A power module's case is a steel channel, open on its right side. Your part closes that side, and carries a circuit board assembly of about 1 kg with a 380 g transformer on it.

Measure from the wall's front edge and its mid-height. The wall is 252 mm long and lies flush with the channel's edges; the channel is 124 mm high inside. M3 screws come through its top and floor at 50, 140 and 228 mm, 7.5 mm in from the wall's outer face. End panels already occupy the top and floor inside from 24.5 to 37.5 mm and from 239 to 252 mm.

The board stands on clinched standoffs that need 4.2 mm holes: at 35, 155 and 243 mm, each 51 mm above and below the middle; at 155 mm, 26 above and 20 below; and at 220 mm, 1 above.

Indoor use. We need 50,000 a year.

The wall has to take clinched standoffs and offer threads to screws from above and below. A folded sheet does both: 1 mm galvanised DX51D, pierced, collared, trimmed and bent in one progressive die.

Two lips, 13 mm deep, slide inside the channel. They measure 123.8 mm over their outsides, so 0.1 mm is left at each. They run from 41 to 237 mm and so lie between the end panels' flanges, which use the same surfaces. Beyond the lips the wall continues flat, 123.4 mm high, to close the case over its full length. A 1.5 mm relief at each end of a lip separates the bend from the flat part.

Each lip has three drawn collars. They lengthen the M3 thread from 1 to 2.1 mm, just over four turns.

The nine standoff holes follow the board. Three of them lie round the transformer, so its weight goes into the wall close by instead of bending the board.

The model, in CadQuery:

```python
"""Cover. Right wall, with two lips that lie inside the chassis; it carries the converter board.
x runs to the rear, with the wall's front edge at x = 20; y runs down from mid-height, and z inward from the outer face."""

import cadquery as cq

BEZEL_D = 20
CASE_H = 126
CASE_END = 272
SHEET = 1
BEND_R = 1
INNER_H = CASE_H - 2 * SHEET - 0.2
FLANGE = 13
LIP_Y, RELIEF = (61, CASE_END - FLANGE - 2), 1.5
COLLAR_H = 1.1
STANDOFF_HOLE = 4.2
PANEL_SCREW_IN = 7.5
COVER_SCREW_Y = (70, 160, 248)
MOUNTS = {"Input board": [(u, v) for u in (55, 179, 263) for v in (-51, 51)],
          "Converter board": [(u, v) for u in (55, 175, 263) for v in (-51, 51)] + [(175, -26), (175, 20), (240, -1)]}     # three at the transformer


def channel(x0, x1, height, leg):
    """A U of case sheet along x, its web on z = 0."""
    outer = (
        cq.Workplane("XY")
        .box(x1 - x0, height, leg, centered=(False, True, False))
        .edges("|X and <Z").fillet(BEND_R + SHEET)
    )
    inner = (
        cq.Workplane("XY")
        .box(x1 - x0, height - 2 * SHEET, leg, centered=(False, True, False))
        .edges("|X and <Z").fillet(BEND_R)
        .translate((0, 0, SHEET))
    )
    return outer.cut(inner).translate((x0, 0, 0))


def with_collars(sheet, height, spots, d=3):
    """The channel with a drawn and tapped collar behind each place (x, z) on both flanges, for screws tightened to 0.4 N m."""
    for side in (-1, 1):
        flange = cq.Workplane("XZ", origin=(0, side * height / 2, 0)).pushPoints(spots)
        depth = side * (SHEET + COLLAR_H)
        sheet = sheet.union(flange.circle((d + SHEET) / 2).extrude(depth))
        sheet = sheet.cut(flange.circle(d / 2).extrude(depth))
    return sheet


COVER_SPOTS = [(y, PANEL_SCREW_IN) for y in COVER_SCREW_Y]
COVER_END_H, RELIEF_Y = INNER_H - 0.4, INNER_H / 2 - BEND_R - SHEET - 0.5
COVER_ENDS = (BEZEL_D, LIP_Y[0] - RELIEF), (LIP_Y[1] + RELIEF, CASE_END)

cover = (
    cq.Workplane("XY", origin=(BEZEL_D, 0, 0))
    .box(CASE_END - BEZEL_D, 2 * RELIEF_Y, SHEET, centered=(False, True, False))
)
for x0, x1 in COVER_ENDS:
    cover = cover.union(
        cq.Workplane("XY", origin=(x0, 0, 0))
        .box(x1 - x0, COVER_END_H, SHEET, centered=(False, True, False))
    )
cover = cover.union(channel(*LIP_Y, INNER_H, FLANGE))
cover = cover.cut(
    cq.Workplane("XY")
    .pushPoints(MOUNTS["Converter board"])
    .circle(STANDOFF_HOLE / 2)
    .extrude(SHEET)
)

result = with_collars(cover, INNER_H, COVER_SPOTS)
```
